Two linked fingers of a prosthetic hand swing 40° on a fixed 4.90 mm shaft, and this piece keeps them at the right distance from one side plate. The gap between the plate's inner face and the 9 mm flange of the fingers' acetal bush is 4.5 mm, of which 0.15 mm must stay as end play. Allow a sideways push of 60 N on the fingers; the place is damp, must work without oiling, and takes 1,500 pieces a year.

The length follows from the gap: 4.5 - 0.15 = 4.35 mm. What remains to choose is the material and how much face bears.

It is stainless steel 303, turned and drilled from rod, which needs no protection from damp. Acetal needs none either, and slides dry on metal. But the bush is acetal too, and dry acetal squeaks on itself and wears many times faster than on smooth steel. Both ends are free of burrs and turned to Ra 0.8 or finer, so the spacer stands straight against the plate and lets the bush's flange rub on it without oil. In steel it weighs 1.5 g, 1.2 g more than in acetal.

The outside is 9 mm, the same as the flange, which gives the most face without standing out beyond it. With 0.3 mm chamfers, 8.4 mm bears outside and 5.1 inside, or 35 mm². A push of 60 N then presses with 1.7 MPa. The 5.1 mm bore leaves 0.2 mm on the shaft, so the spacer slides on freely and doesn't act as a bearing.

The part in build123d (millimetres):

```python
"""Thrust spacer, of stainless steel 303; both ends free of burrs and turned to Ra 0.8 or finer."""

from build123d import *

FAR_W = -13.5
BUSH_WALL = 1
MID_W = 3
FINGER_PITCH = 18
FINGER_CORE_T = 4
MIDDLE_W = MID_W - FINGER_PITCH / 2
PIVOT_D = 5
THRUST_D = 9
END_PLAY = 0.15


def polygon(points):
    return Face(Wire.make_polygon(points))


def half_section(points):
    """A turned piece's half section from (diameter, z)."""
    return polygon([(d / 2, 0, z) for d, z in points])


def tube_section(outside, bore, z0, z1, edge=0.0):
    if not edge:
        return half_section([(bore, z0), (outside, z0), (outside, z1), (bore, z1)])
    return half_section([(bore, z0), (outside - 2 * edge, z0), (outside, z0 + edge), (outside, z1 - edge), (outside - 2 * edge, z1), (bore, z1)])


THRUST_L = MIDDLE_W - FINGER_CORE_T / 2 - BUSH_WALL - END_PLAY - FAR_W

with BuildPart() as spacer:
    revolve(tube_section(THRUST_D, PIVOT_D + 0.1, 0, THRUST_L, 0.3), Axis.Z)

result = spacer.part
```
